- Weather cover over the electronics of a spraying drone, in full sun, rain and farm chemicals.
- Datum: centre of its lower edge; heights upward, mm.
- It follows a hub rim with corners at (±156, ±31), (±123, ±62), (±105, ±120) and (±45, ±154), and rests on a foam seal.
- Six posts with M3 threads stand at radius 145, one on the x axis and then every 60°. Their tops are at height 7 and set the seal's squeeze.
- Inside, a flight controller of 75 × 55 mm reaches height 30 at the centre.
- The drone may stand no more than 150 mm above this edge.
- It is the most visible surface of the product. 3,000 a year.

Sun decides the material: ASA keeps its colour and toughness outdoors without paint. Moulding gives the domed skin, the rim and the screw seats in one shot, from a tool that simply opens and shuts.

The wall is 2 mm. Shallow domes in stepped tiers shed water and stiffen the thin shell. The middle one peaks at 49 mm, well clear of the controller. The skirt leans inward by 8°, so it leaves a polished cavity easily.

Each screw sits in a sunken well whose 2 mm floor has its underside at height 7. It lands on the post, so tightening can't crush the seal. The holes are 4.2 mm for M3 screws. At radius 145, ASA grows about 0.55 mm over a 40 °C rise, and the 0.6 mm of room on each side takes that up.

CAD program (FreeCAD, mm):

```python
"""Canopy."""

import math
import FreeCAD as App
import Part
from FreeCAD import Vector

ARMS = range(0, 360, 60)
DRAFT = 1
HUB_R = 156
HUB_QUARTER = [(HUB_R, 31, 0), (123, 62, 0), (HUB_R, -31, 60), (HUB_R, 38, 60)]  # along an arm, beside it, that arm's angle
CANOPY_WALL = 2
CANOPY_SKIRT_DRAFT = 8
CANOPY_HOLE = 4.2
DOME_R, DOME_EDGE, DOME_Y = 168, 6, -3  # the circle on which all five domes meet
BRIM_H, REAR_WING_H, FRONT_WING_H, SPINE_H = 23, 37, 43, 49
CREASE_LEAN = 35
SPINE = [(-170, 46), (-90, 52), (0, 55), (90, 52), (170, 44)]  # y, half width
FRONT_WING = [(-170, 102), (-120, 104), (-70, 107), (-20, 107), (30, 106)]
REAR_WING = [(-20, 96), (25, 93), (70, 86), (120, 76), (170, 64)]
FRONT_WING_END = [(0, -200), (150, -200), (150, -54), (0, 27)]  # right half, in plan
DIAMOND = [(0, -60), (107, -60), (109, 14), (60, 48), (0, 48)]
DIAMOND_EDGE_H = 24
CANOPY_SCREW_R = 145
CANOPY_SEAT_H = 9


def lean(height, angle=DRAFT):
    return abs(height) * math.tan(math.radians(angle))


def swung(x, y, angle):
    c, s = math.cos(math.radians(angle)), math.sin(math.radians(angle))
    return x * c - y * s, x * s + y * c


def both_sides(half):
    """The whole outline from its right half, anticlockwise."""
    return [*half, *[(-x, y) for x, y in half[::-1] if x]]


def inset(outline, by):
    """An anticlockwise outline with every side moved inward."""
    moved = []
    for before, corner, after in zip([outline[-1], *outline], outline, [*outline[1:], outline[0]]):
        a, b = (Vector(p[1] - q[1], q[0] - p[0], 0).normalize() for p, q in ((before, corner), (corner, after)))
        point = Vector(*corner, 0) + (a + b) * (by / (1 + a.dot(b)))
        moved.append((point.x, point.y))
    return moved


def polygon(corners):
    return Part.makePolygon([*corners, corners[0]])


def drafted(outline, *levels):
    """A flat-sided loft of one outline through levels (height, inset)."""
    rings = [[Vector(x, y, z) for x, y in inset(outline, by)] for z, by in sorted(levels)]
    sides = [(low[k - 1], low[k], high[k], high[k - 1]) for low, high in zip(rings, rings[1:]) for k in range(len(outline))]
    return Part.Solid(Part.Shell([Part.Face(polygon(corners)) for corners in (rings[0][::-1], *sides, rings[-1])]))


def boss(d, tip, root, at, angle):
    """A drafted post or core pin: d at its tip, thicker toward its root."""
    return Part.makeCone(d / 2, d / 2 + lean(root - tip, angle), root - tip, at + Vector(0, 0, tip))


HUB_CORNERS = [swung(*corner) for corner in HUB_QUARTER]
HUB_OUTLINE = both_sides([(x, -y) for x, y in HUB_CORNERS[::-1]] + HUB_CORNERS)


def dome_radius(height):
    return (DOME_R**2 + (height - DOME_EDGE) ** 2) / (2 * (height - DOME_EDGE))


def dome(height, depth):
    """A spherical crown, depth under the canopy's skin."""
    crown = Part.makeSphere(dome_radius(height) - depth)
    crown.Placement = App.Placement(Vector(0, DOME_Y, height - dome_radius(height)), App.Rotation(Vector(0, 1, 0), 90))
    return crown


def creased(rows, height, depth):
    """A band of one dome between two leaning creases."""
    radius, reach = dome_radius(height), 30
    sections = []
    for y, half in rows:
        z = height - radius + math.sqrt(radius**2 - (y - DOME_Y) ** 2 - half**2)
        x = half - depth / math.cos(math.radians(CREASE_LEAN))
        outline = both_sides([(x + lean(reach, CREASE_LEAN), z - reach), (x - lean(reach, CREASE_LEAN), z + reach)])
        sections.append(polygon([Vector(px, y, pz) for px, pz in outline]))
    band = Part.makeLoft(sections, True, False, False, 8)
    return band.common(dome(height, depth))


def canopy_body(depth=0):
    """All that lies more than depth under the canopy's skin."""
    slant = depth / math.cos(math.radians(CREASE_LEAN))
    leaning = [(z, slant + (z - DIAMOND_EDGE_H) * lean(1, CREASE_LEAN)) for z in (5, SPINE_H)]
    front_wings = creased(FRONT_WING, FRONT_WING_H, depth).common(drafted(both_sides(FRONT_WING_END[1:]), *leaning))
    diamonds = dome(REAR_WING_H + 1, depth).common(drafted(both_sides(DIAMOND[1:-1]), *leaning))
    skirt = drafted(HUB_OUTLINE, (-depth, depth - lean(depth)), (1.8, depth + lean(1.8)), (SPINE_H + 5, depth + lean(SPINE_H + 3, CANOPY_SKIRT_DRAFT)))
    body = dome(BRIM_H, depth).common(skirt)
    for tier in (creased(REAR_WING, REAR_WING_H, depth), diamonds, front_wings, creased(SPINE, SPINE_H, depth)):
        body = body.fuse(tier.common(skirt)).removeSplitter()
    return body


seats = [Vector(*swung(CANOPY_SCREW_R, 0, a), CANOPY_SEAT_H) for a in ARMS]
room = canopy_body(CANOPY_WALL).cut([boss(11, -CANOPY_WALL, 12, seat, angle=3) for seat in seats])
holes = [Part.makeCylinder(CANOPY_HOLE / 2, 5, seat - Vector(0, 0, 5)) for seat in seats]
recesses = [Part.makeCone(7.8 / 2, 8.4 / 2, 12, seat) for seat in seats]
canopy = canopy_body().cut(room).cut(holes + recesses).removeSplitter()

result = canopy
Part.show(result)
```
